A toy drone is switched on by a finger on its roof. The switch sits on a circuit board well below, so a button must bridge the distance. Heights are from the board's top, on the switch's axis.

- Switch plunger: 3.5 mm across, top at 7.0, standing out of a body that ends at 3.5, travel 0.25 mm, force 1.6 N. Its own spring returns it.
- Roof: round hole of 11.1 mm, with a flat inner face at 10.4 and the outer surface at about 12.7.
- A fork under the roof, with a 2.3 mm gap, stands 6.6 to 8.4 mm behind the axis. It reaches down to 8.0, and its last 0.7 mm is tapered.
- The button must not fall out, turn, or keep the switch pressed when parts vary.
- During assembly it has to stay in place by itself until the roof is lowered over it.
- It shows the power symbol and lies about flush with the roof.
- Needed: 200,000 a year.

Nothing has to spring here, since the switch returns itself. That leaves a plain ABS moulding that rides on the plunger.

The visible part is 10.6 mm across, 0.25 mm clear of the hole all round, with its top at 12.6. Below the roof a 12.8 mm flange keeps it from coming out. The flange lies 0.45 mm under the roof's inner face, so variation in height doesn't hold the switch down. A 2 mm key on the flange enters the fork and keeps the symbol straight.

A central stem of 5.6 mm reaches down to the switch. Its end has a socket 3.9 mm wide and 1.8 mm deep, with a lead-in, which sits over the plunger and holds the button upright while the roof is open.

The stem is cored and the head hollow, which leaves no solid lump under the face. But the stem's wall is still 1.6 mm where it meets the face, as thick as the face itself, and about 60% is the rule, so a ring may sink there. Before the mould is cut, the socket's 3.9 mm bore should run on up to the face, with a cross of 0.9 mm ribs in it to rest on the plunger; that thins the wall to about 0.95 mm. The symbol is cut 0.5 mm deep, and 1.1 mm of wall remains under it.

The model, in CadQuery:

```python
"""Power button. Origin on its axis, 32.6 below the top of the circuit board."""

import math
import cadquery as cq

CASE_WALL = 1.1
RIB_DRAFT = 0.6
BUTTON_D = 10.6
BUTTON_TOP = 45.2
BUTTON_FLANGE, BUTTON_SEAT, BUTTON_KEY = 12.8, 43, 2
BUTTON_STEM, BUTTON_SOCKET, BUTTON_SOCKET_L, BUTTON_CORE = 5.6, 3.9, 1.8, 2.6  # it sits on the switch's plunger while the shell is closed
BUTTON_PLAY = 0.45  # over its flange, so that no tolerance keeps the switch pressed
BUTTON_FLANGE_TOP = BUTTON_SEAT - BUTTON_PLAY
SYMBOL_R, SYMBOL_W, SYMBOL_GAP, SYMBOL_DEEP = 2.9, 0.9, 90, 0.5
PCB_T = 0.8
BOARD_Z = 31.8
BOARD_TOP = BOARD_Z + PCB_T
SWITCH_H = 7


def tan(angle):
    return math.tan(math.radians(angle))


def polar(r, angle):
    return r * math.cos(math.radians(angle)), r * math.sin(math.radians(angle))


flange = BUTTON_FLANGE_TOP
plunger, ceiling = BOARD_TOP + SWITCH_H, BUTTON_TOP - CASE_WALL - SYMBOL_DEEP
foot = plunger - BUTTON_SOCKET_L
bore = BUTTON_D / 2 - CASE_WALL

# half section: cap, flange, stem and socket
button = (
    cq.Workplane("XZ")
    .polyline([
        (0, BUTTON_TOP),
        (BUTTON_D / 2, BUTTON_TOP),
        (BUTTON_D / 2, flange),
        (BUTTON_FLANGE / 2, flange),
        (BUTTON_FLANGE / 2, flange - CASE_WALL),
        (bore, flange - CASE_WALL),
        (bore, ceiling),
        (BUTTON_STEM / 2 + (ceiling - foot) * tan(RIB_DRAFT), ceiling),
        (BUTTON_STEM / 2, foot),
        (BUTTON_SOCKET / 2 + 0.25, foot),
        (BUTTON_SOCKET / 2, foot + 0.25 / tan(40)),
        (BUTTON_SOCKET / 2, plunger),
        (BUTTON_CORE / 2, plunger),
        (BUTTON_CORE / 2 - (ceiling - plunger) * tan(RIB_DRAFT), ceiling),
        (0, ceiling),
    ])
    .close()
    .revolve(360, (0, 0), (0, 1))
    .faces(">Z").edges().fillet(0.4)
)

key = (
    cq.Workplane("XY", origin=(0, BUTTON_D / 2, flange - CASE_WALL))
    .box(BUTTON_KEY, (BUTTON_FLANGE - BUTTON_D) / 2 + 1.8, CASE_WALL, centered=(True, False, False))
)

start, end = SYMBOL_GAP / 2 - 90, 270 - SYMBOL_GAP / 2
outer, inner = SYMBOL_R + SYMBOL_W / 2, SYMBOL_R - SYMBOL_W / 2
symbol = (
    cq.Workplane("XY", origin=(0, 0, BUTTON_TOP))
    .moveTo(*polar(outer, start))
    .threePointArc((0, outer), polar(outer, end))
    .tangentArcPoint(polar(inner, end), relative=False)
    .threePointArc((0, inner), polar(inner, start))
    .tangentArcPoint(polar(outer, start), relative=False)
    .close()
    .moveTo(0, -2)
    .slot2D(3.4, SYMBOL_W, 90)
    .extrude(-SYMBOL_DEEP)
)

result = button.union(key).cut(symbol)
```
